Rain and salt spray must stay out of a drone's camera housing. This part seals the joint between housing and lid.

- Both faces are 96 × 38 mm with corners of 7 mm radius. Datum: the middle.
- The housing's wall is 2 mm wide, narrowing to 1.6 mm at the four corners.
- M2.5 screws pass at (±32, 14) and (±9.5, −14), through lid holes of 2.9 mm. They stand in lands 6.5 mm wide that join the long walls.
- Tightened, the faces are 1 mm apart.
- Four small screws must be able to close it without bowing a thin lid.
- Camera, servo and wires fill the middle of the housing.
- 30 a year.

With so few screws the seal must be soft, so I use closed-cell foam instead of solid rubber. A sheet of 1.5 mm squeezed to 1 mm gives up a third of its thickness, enough to follow small unevenness at little force.

It is one laser-cut frame with the outline of the faces. The window is 86 × 20 with 4 mm corners. That leaves 5 mm of foam at the ends and 9 along the long sides, where the screws are. The seal thus runs right round each 2.9 mm hole, with about 2.5 mm of foam inside it, 1.8 of that squeezed by the land, and 3.5 outside, and water that creeps along a screw doesn't reach the window. The wall itself is only 2 mm wide, 1.6 at the corners, but the wider frame is easier to handle and can't slip off it. The holes place the gasket as the screws go in.

CAD program (FreeCAD, mm):

```python
"""Camera gasket."""

import FreeCAD as App
import Part
from FreeCAD import Vector

CAMERA_W = 96
CAMERA_H = 38
CAMERA_CORNER = 7
LID_GASKET_T = 1.5
LID_SCREWS = [(-32, 14), (32, 14), (-9.5, -14), (9.5, -14)]


def rounded_plate(width, height, radius):
    plate = Part.makeBox(width, height, LID_GASKET_T, Vector(-width / 2, -height / 2, 0))
    corners = [e for e in plate.Edges if e.BoundBox.ZLength > LID_GASKET_T / 2]
    return plate.makeFillet(radius, corners)


def lid_outline():
    outline = rounded_plate(CAMERA_W, CAMERA_H, CAMERA_CORNER)
    holes = [Part.makeCylinder(2.9 / 2, LID_GASKET_T, Vector(x, y, 0)) for x, y in LID_SCREWS]
    return outline.cut(holes)


# closed-cell foam, squeezed by a third
gasket = lid_outline().cut(rounded_plate(CAMERA_W - 10, CAMERA_H - 18, 4))

result = gasket
Part.show(result)
```
